A free-running robot wheel is held on its axle by an M10 lock nut, 16 mm across flats and 11.4 mm high, which must clamp the inner ring of the outer bearing without touching anything that turns; 1,200 of the pieces between nut and bearing are needed a year. Measured outward from the bearing's face, the 17 mm journal ends 0.5 mm below it, full thread starts at 2 mm and the axle ends at 16 mm; the inner ring is 17 mm inside and 22.8 mm outside, the turning outer ring begins at 23.3 mm, and the place is damp.

Across its flats the nut is smaller than the bearing's bore, so only its corners would reach the ring. The washer has to carry the clamping force outward from a 16 mm nut to a ring that starts at 17 mm, and a thin one would dish.

The thread sets the limits. Below 2 mm the nut would run off its end; above 4.6 mm the axle's end would lie inside the nut. I take 4 mm, near the upper limit, for stiffness.

The outside is 22 mm, which covers most of the inner ring and stays 0.65 mm clear of the outer one. The bore is 10.5 mm, an easy fit on M10. It is drilled and parted off C45 bar, tumbled, and zinc plated against the damp.

CAD program (OpenSCAD, mm):

```openscad
// Axle washer.

$fn = 96;

outside = 22;
bore = 10.5;
length = 4;

eps = 0.01;

difference() {
    cylinder(d = outside, h = length);
    translate([0, 0, -eps])
        cylinder(d = bore, h = length + 2 * eps);
}
```
